This housing swings a robot's tool ±125° about a cross axis (y, left positive) on the forearm's tip. Datum: where y meets the tool axis (x, forward).

- **Right:** a driving cover, spigot 151 mm, seats at y −93 on M5 screws on a 164 mm circle. A 148 mm reducer flange must pass in, to inboard of y −70.
- **Left:** two 38 mm bearing sleeves along y, at x 0 and x 75, flanges seating at y 56 on four M4 on a 49 mm circle. Two 78 mm gears run outside them, in grease.
- **Front:** the tool reducer, body 92 mm, flange at x 125, twelve M4 on a 107 mm circle. A 34.4 mm mitre pair at x 75 drives it.
- **Forearm tip to clear:** radius 46 up to y 39; radius 78 from y −57 to −32.

Peaks: 620 N m about y, 240 about x. IP67, light, 400 a year.

The forearm's tip sits between the two supports, so the housing is a fork: a ring on the right, a gear cheek on the left and a round nose joining them in front. A356-T6 aluminium keeps it light. Sand cores form the fork and the nose, and the seats are bored.

The ring's bore is 151 mm, so the 148 mm reducer passes with 1.5 mm all round. Fourteen M5 screws carry the swing torque by friction, 620 / 0.082 / 14 = 540 N each.

The cheek starts at y 42, which is 3 mm off the forearm. Its 14 mm floor holds both sleeves. Two overlapping 84 mm pockets give the gears 3 mm of room, and a gasketed cover closes them.

The nose begins at x 87, 9 mm clear of the forearm's large disc. It holds the tool reducer, with a 36 mm room behind for the mitre pair. A port underneath drains the grease.

The part in CadQuery (millimetres):

```python
"""Wrist housing."""

import math
import cadquery as cq

STOCK, DRAFT, LEAD_IN = 3, 1, 0.5
METRIC = {3: 0.5, 4: 0.7, 5: 0.8}  # thread pitches
POINT_ANGLE = 140
PLUG = 10
PLUG_PITCH = 1
GASKET_SQUEEZED = 1.2


def on(way, level, spots=((0, 0),)):
    """Planes that look along way at that level. Spots are (y, z) on an X face, (x, z) on a Y face, (x, y) on a Z face."""
    axis, sign = "XYZ".index(way[1]), int(way[0] + "1")
    normal = tuple(sign * (k == axis) for k in range(3))
    return [cq.Plane((*spot[:axis], level, *spot[axis:]), (0, 1, 0) if axis == 0 else (1, 0, 0), normal) for spot in spots]


def polar(radius, angle, centre=(0, 0)):
    return centre[0] + radius * math.cos(math.radians(angle)), centre[1] + radius * math.sin(math.radians(angle))


def ring(diameter, count, first=0, centre=(0, 0)):
    return [polar(diameter / 2, first + 360 * k / count, centre) for k in range(count)]


J6_LENGTH, J6_CASE, J6_FLANGE = 50, 92, 30
J6_BOLTS = ring(107, 12, 15)
GROOVE_DEEP = 0.78
RING_R, RING_Y, RING_BORE = 89, (-93, -72), 151
J5_COVER_SCREWS = ring(164, 12, 15) + [polar(82, angle) for angle in (180, 150)]
J5_COVER_DOWEL = [(82, 0)]
CHEEK_Y = (42, 82)
CHEEK_FLOOR = 56
NOSE_REAR, NOSE_FRONT, NOSE_R = 87, 125, 61
RING_BEVEL = [(RING_R + 2, -100), (RING_R + 2, -90), (126, -58), (140, -58), (140, -100)]
CROSS_X = 75
CROSS_SHAFTS, SPUR_ROOM, BEVEL_ROOM = [(0, 0), (CROSS_X, 0)], 84, 36
SLEEVE_Y = 28
SLEEVE_D = 38
SLEEVE_SCREWS = ring(49, 4, 45)
SLEEVE_CORD = 1.5
CHEEK_FACE, SLEEVE_RING_Y = CHEEK_Y[1] - GASKET_SQUEEZED, CHEEK_FLOOR - GROOVE_DEEP * SLEEVE_CORD
CHEEK_SCREWS = [(x, z) for x in (-38, CROSS_X / 2, 112) for z in (-40, 40)]
NOSE_PAD_X, NOSE_PAD_Y = 117, -73
J6_FACE = NOSE_FRONT + J6_FLANGE


def pad(plane, length, width, radius, height, taper):
    """A drafted block with round corners."""
    corners = cq.Sketch().rect(length, width).vertices().fillet(radius)
    return cq.Workplane(plane).placeSketch(corners).extrude(height, taper=taper)


def lathe(profile):
    """A solid of revolution about Z from (radius, z) points."""
    return cq.Workplane("XZ").polyline(profile).close().revolve(360, (0, 0, 0), (0, 1, 0))


def drill_point(diameter):
    return diameter / 2 / math.tan(math.radians(POINT_ANGLE / 2))


def room(d, depth):
    return cq.Workplane("XY").circle(d / 2).extrude(-depth)


def seat(d, depth, lead=LEAD_IN):
    """A bore with a lead-in."""
    return lathe([(0, -depth), (d / 2, -depth), (d / 2, -lead), (d / 2 + lead, 0), (0, 0)])


def reamed(d, depth):
    return lathe([(0, -depth - 1 - drill_point(d)), (d / 2 - 0.1, -depth - 1), (d / 2 - 0.1, -depth), (d / 2, -depth), (d / 2, 0), (0, 0)])


def tapped(size, depth, through=0, pitch=0):
    pitch = pitch or METRIC[size]
    core, deep = round((size - pitch) * 20) / 20, through or depth + 2 * pitch
    return lathe([(0, -deep - drill_point(core)), (core / 2, -deep), (core / 2, -depth), (size / 2, -depth), (size / 2, 0), (0, 0)])


def notch(length, depth):
    """A home mark: a V-groove along the plane's x."""
    groove = (
        cq.Workplane("YZ")
        .polyline([(0, -depth), (depth + 1, 1), (-depth - 1, 1)])
        .close()
        .extrude(length / 2, both=True)
    )
    for side in (-1, 1):
        end = lathe([(0, -depth), (depth + 1, 1), (0, 1)])
        groove = groove.union(end.translate((side * length / 2, 0, 0)))
    return groove


def wrist_outside():
    """A fork: the ring round the J5 reducer on the right, the gear cheek on the left, and the nose that holds the J6 reducer."""
    height = RING_Y[1] - RING_Y[0] - 3
    rim = (
        cq.Workplane("XZ", origin=(0, RING_Y[1], 0))
        .moveTo(*polar(RING_R, 64))
        .threePointArc((-RING_R, 0), polar(RING_R, -64))
        .lineTo(NOSE_FRONT - 8, -46)
        .lineTo(NOSE_FRONT - 8, 46)
        .close()
        .val()
    )
    far_rim = rim.offset2D(-height * math.tan(math.radians(DRAFT)), "intersection")[0].translate(cq.Vector(0, -height, 0))
    housing = cq.Workplane(obj=cq.Solid.makeLoft([rim, far_rim])).faces("<Y").edges().fillet(5)

    collar = cq.Workplane("XZ", origin=(0, RING_Y[1], 0)).circle(RING_R + 0.5).extrude(RING_Y[1] - RING_Y[0], taper=DRAFT)
    cheek = pad(on("+Y", CHEEK_Y[0], [(37, 0)])[0], 170, 100, 14, CHEEK_FACE - CHEEK_Y[0], DRAFT)
    bridge = (
        cq.Workplane("XY")
        .box(NOSE_FRONT - NOSE_REAR - 5, CHEEK_Y[0] - RING_Y[1] + 20, 96, centered=(False, False, True))
        .translate((NOSE_REAR + 1, RING_Y[1] - 10, 0))
        .edges()
        .fillet(8)
    )
    bevel = cq.Workplane("XY").polyline(RING_BEVEL).close().extrude(RING_R, both=True)
    housing = housing.union(collar).union(cheek).union(bridge).cut(bevel)

    nose = (
        cq.Workplane("XY")
        .polyline([(NOSE_REAR, 0), (NOSE_REAR, NOSE_R - 10), (NOSE_REAR + 11, NOSE_R), (NOSE_FRONT, NOSE_R), (NOSE_FRONT, 0)])
        .close()
        .revolve(360, (0, 0, 0), (1, 0, 0))
        .edges("%CIRCLE")
        .edges(">>X[1]")
        .fillet(8)
    )
    gear_case = (
        cq.Workplane("XY")
        .box(NOSE_REAR + 10 - (CROSS_X - 25), CHEEK_Y[0] + 2 + 23, 50, centered=(False, False, True))
        .translate((CROSS_X - 25, -23, 0))
        .edges("|Y and <X")
        .fillet(24.9)
        .faces("<Y")
        .edges()
        .fillet(6)
    )
    housing = housing.union(nose).union(gear_case)

    top_pad = pad(on("+Z", 48, [(110, 0)])[0], 20, 56, 4, NOSE_R + 3 - 48, 3).faces(">Z").edges().fillet(2)
    nose_pad = pad(on("-Y", -50, [(NOSE_PAD_X - 2, 0)])[0], 16, 30, 3, -50 - NOSE_PAD_Y, 3)
    return housing.union(top_pad).union(top_pad.mirror("XY")).union(nose_pad)


WRIST_FEATURES = [
    # J5 reducer's passage and cover
    (seat(RING_BORE, RING_Y[1] - RING_Y[0] + 0.5), on("-Y", RING_Y[0])),
    (reamed(6, 9), on("-Y", RING_Y[0], J5_COVER_DOWEL)),
    (tapped(5, 14), on("-Y", RING_Y[0], J5_COVER_SCREWS)),
    (tapped(3, 6), on("-Y", NOSE_PAD_Y, [(NOSE_PAD_X, z) for z in (-9, 0, 9)])),
    # gear room, sleeves and bevel room
    (room(SPUR_ROOM, CHEEK_FACE - CHEEK_FLOOR), on("+Y", CHEEK_FACE, CROSS_SHAFTS)),
    (room(SLEEVE_D + 4, CHEEK_FLOOR - SLEEVE_RING_Y), on("+Y", CHEEK_FLOOR, CROSS_SHAFTS[:1])),
    (seat(SLEEVE_D, SLEEVE_RING_Y - CHEEK_Y[0] + 0.5, 0.3), on("+Y", SLEEVE_RING_Y, CROSS_SHAFTS[:1])),
    (seat(SLEEVE_D, CHEEK_FLOOR - SLEEVE_Y + 2), on("+Y", CHEEK_FLOOR, CROSS_SHAFTS[1:])),
    (room(BEVEL_ROOM, SLEEVE_Y + 16), on("+Y", SLEEVE_Y - 2, CROSS_SHAFTS[1:])),
    (tapped(4, 8.5), on("+Y", CHEEK_FLOOR, [(x + u, v) for x, _ in CROSS_SHAFTS for u, v in SLEEVE_SCREWS])),
    (tapped(5, 14), on("+Y", CHEEK_FACE, CHEEK_SCREWS)),
    # J6 reducer's seat and pinion room
    (seat(J6_CASE, J6_LENGTH - J6_FLANGE + 1), on("+X", NOSE_FRONT)),
    (room(BEVEL_ROOM, 26), on("+X", J6_FACE - J6_LENGTH - 1)),
    (tapped(4, 10), on("+X", NOSE_FRONT, J6_BOLTS)),
    # J6's drain
    (room(16, -16), on("-Z", -50, [(NOSE_REAR + 9, 0)])),
    (tapped(PLUG, 11, 36, PLUG_PITCH), on("-Z", -50, [(NOSE_REAR + 9, 0)])),
    # home marks of J5 and J6
    (notch(12, 1.2), [cq.Plane((0, CHEEK_Y[0] + 5, -50), (0, 1, 0), (0, 0, -1))]),
    (notch(12, 1.2), on("-Z", -NOSE_R - 3, [(114, 0)])),
]

tools = [tool.val().moved(cq.Location(plane)) for tool, planes in WRIST_FEATURES for plane in planes]

result = wrist_outside().cut(cq.Workplane("XY").newObject(tools))
```
